- Holds one end of a slim bar lamp in front of a turning display table, aimed up at the exhibit.
- Datum: the axis of a levelling foot's M8 stud; z = 0 is the underside of the stand's base. +y points towards the table, x runs along the lamp.
- The base is 10 mm thick. Its edge is rounded at 13 mm radius about the stud.
- Below the base, 12 mm is free above the foot's knob. An M8 nut, 6.8 mm thick, needs part of that.
- Lamp: section 12 x 6.5 mm, 28 g, centred at y = -20, z = 35.5, and running from x = -42 to +183. Its broad face looks towards the table, 55 degrees from vertical. It slides in endways and is then glued to the bracket.
- The table's rim turns behind the lamp; nothing may reach past y = -5 above the base.
- Load: a careless 10 N push on the lamp.
- Indoors; one a year.

The foot's nut can clamp the bracket, so no new hole is needed in the base. Knob and nut leave 12 - 6.8 = 5.2 mm, and the lug under the base is 5 mm thick, with an 8.4 mm hole for the stud.

The lug runs forward beyond the base's edge. There a post, 5 x 11 mm, rises at x = -7.1. Its rear face is at y = -14.5, outside the 13 mm rounding. A 10 N push along the lamp bends the post at its foot: 10 x 35.5 / 46 mm³ = 7.7 MPa, well within PA12. A 3 mm hole crosses the post at z = 22.

At the top a closed sleeve, 15 mm long, is set at the lamp's 55 degrees. Its opening is 12.3 x 6.8 mm, which gives a printed part 0.3 mm of play, and its walls are 0.85 mm thick. Glue takes up the play and keeps the lamp from sliding out. The lamp weighs little, so thin walls serve and hide little of it.

Lug, post and tilted sleeve would be three set-ups on a mill. Sintered nylon makes them as one piece, without supports.

The part in CadQuery (millimetres):

```python
"""Lamp bracket left."""

import math
import cadquery as cq

CLEAR = {1.6: 1.8, 2: 2.2, 2.5: 2.7, 3: 3.2, 4: 4.3, 8: 8.4}
PRINT_PLAY = 0.3
BASE_Z = 23
FOOT_CIRCLE = 184
CORNERS = [22.5 + 45 * k for k in range(8)]
LAMP, LAMP_AT, LAMP_TILT = (225, 12, 6.5), (-190, 58.5), 55
LAMP_POST_X, LAMP_POST, LAMP_LUG, LAMP_CLIP, LAMP_HOLE = 77.5, (5, 11), (9, 5), (15, 1), (3, 45)


def polar(r, angle):
    return r * math.cos(math.radians(angle)), r * math.sin(math.radians(angle))


FOOT_X, FOOT_Y = polar(FOOT_CIRCLE, -CORNERS[1])


def make_lamp_bracket_right():
    """Clamped under a front foot's nut; its origin is on that foot, at the base's underside."""
    post_x, lamp_y, lamp_z = LAMP_POST_X - FOOT_X, LAMP_AT[0] - FOOT_Y, LAMP_AT[1] - BASE_Z
    front = lamp_y - LAMP_POST[1] / 2
    clip = cq.Workplane("XY", origin=(post_x, lamp_y, lamp_z)).transformed(rotate=(-LAMP_TILT, 0, 0))

    lug = cq.Workplane("XY", origin=(-LAMP_LUG[0], front, -LAMP_LUG[1])).box(
        LAMP_LUG[0] + post_x + LAMP_POST[0] / 2, LAMP_LUG[0] - front, LAMP_LUG[1], centered=False
    )
    post = cq.Workplane("XY", origin=(post_x, lamp_y, 0)).box(*LAMP_POST, lamp_z, centered=(True, True, False))
    foot_hole = cq.Workplane("XY").circle(CLEAR[8] / 2).extrude(-LAMP_LUG[1])
    lamp_hole = (
        cq.Workplane("XZ", origin=(post_x, front, LAMP_HOLE[1] - BASE_Z))
        .circle(LAMP_HOLE[0] / 2)
        .extrude(-LAMP_POST[1])
    )
    return (
        lug.union(post)
        .union(clip.box(LAMP_CLIP[0], LAMP[1] + 2 * LAMP_CLIP[1], LAMP[2] + 2 * LAMP_CLIP[1], combine=False))
        .cut(clip.box(LAMP_CLIP[0], LAMP[1] + PRINT_PLAY, LAMP[2] + PRINT_PLAY, combine=False))
        .cut(foot_hole)
        .cut(lamp_hole)
    )


result = make_lamp_bracket_right().mirror("YZ")
```
